Two pins carry a fertilizer spreader on the tractor's lower links, and each must serve both ISO 730 categories. Each sits in a sleeve of 35.5 mm bore and 92 mm length, whose outer face is 341.5 mm from the machine's middle; 8 mm cross holes for a spring pin lie 15 mm from either end. Category 1 asks for a 22 mm pin, a shoulder span of 683 mm and 39 mm free length before a 12 mm hole for the linch pin. Category 2 asks for 28 mm, 825 mm and 49 mm. In the worst jolt the link's ball puts 9 kN across the pin, at the middle of the free length. Yearly need: 1,600, used outdoors.

One double-ended pin covers both categories: the driver knocks out the spring pin and turns the piece round. The 35 mm body is 163 mm long, with a 27.9 mm end and a 21.9 mm end.

A single 8 mm cross hole sits 15 mm from the smaller end's shoulder. In the sleeve's outer hole it puts that shoulder flush with the sleeve, for 683 mm. Turned round and pinned in the inner hole, the larger end's shoulder stands 71 mm out, for 825 mm.

That overhang sets the body. 9 kN at 95.5 mm from the sleeve is 860 N m, or about 205 MPa in 35 mm. The small end sees 170 MPa at its shoulder. C45 steel yields well above both. The pin is turned, cross-drilled and zinc plated, with tapered tips to find the link balls.

The part in FreeCAD (millimetres):

```python
"""Hitch pin, set for category 2. Z runs inward from the sleeve's outer face."""

import FreeCAD as App
import Part
from FreeCAD import Vector

CAT1_D = 21.9
CAT1_SPAN = 683
CAT1_LINCH = 39
CAT2_D = 27.9
CAT2_SPAN = 825
CAT2_LINCH = 49
HITCH_D = 35
SLEEVE_L = 92
SPRING_PIN_AT = 15
LINCH_D = 12
LINCH_END = 13

CAT2_AT = (CAT1_SPAN - CAT2_SPAN) / 2
HITCH_HOLES = [(CAT2_AT - CAT2_LINCH - LINCH_D / 2, LINCH_D), (SLEEVE_L - SPRING_PIN_AT, 8), (SLEEVE_L + CAT1_LINCH + LINCH_D / 2, LINCH_D)]
CAT2_END, CAT1_END = HITCH_HOLES[0][0] - LINCH_END, HITCH_HOLES[2][0] + LINCH_END
HITCH_PIN = [(0, CAT2_END), (CAT2_D / 2 - 3, CAT2_END), (CAT2_D / 2, CAT2_END + 4), (CAT2_D / 2, CAT2_AT), (HITCH_D / 2, CAT2_AT),
             (HITCH_D / 2, SLEEVE_L), (CAT1_D / 2, SLEEVE_L), (CAT1_D / 2, CAT1_END - 4), (CAT1_D / 2 - 3, CAT1_END), (0, CAT1_END)]

profile = Part.makePolygon([Vector(r, 0, z) for r, z in HITCH_PIN + HITCH_PIN[:1]])
result = Part.Face(profile).revolve(Vector(0, 0, 0), Vector(0, 0, 1), 360)
for z, d in HITCH_HOLES:
    result = result.cut(Part.makeCylinder(d / 2, 100, Vector(0, -50, z), Vector(0, 1, 0)))

Part.show(result)
```
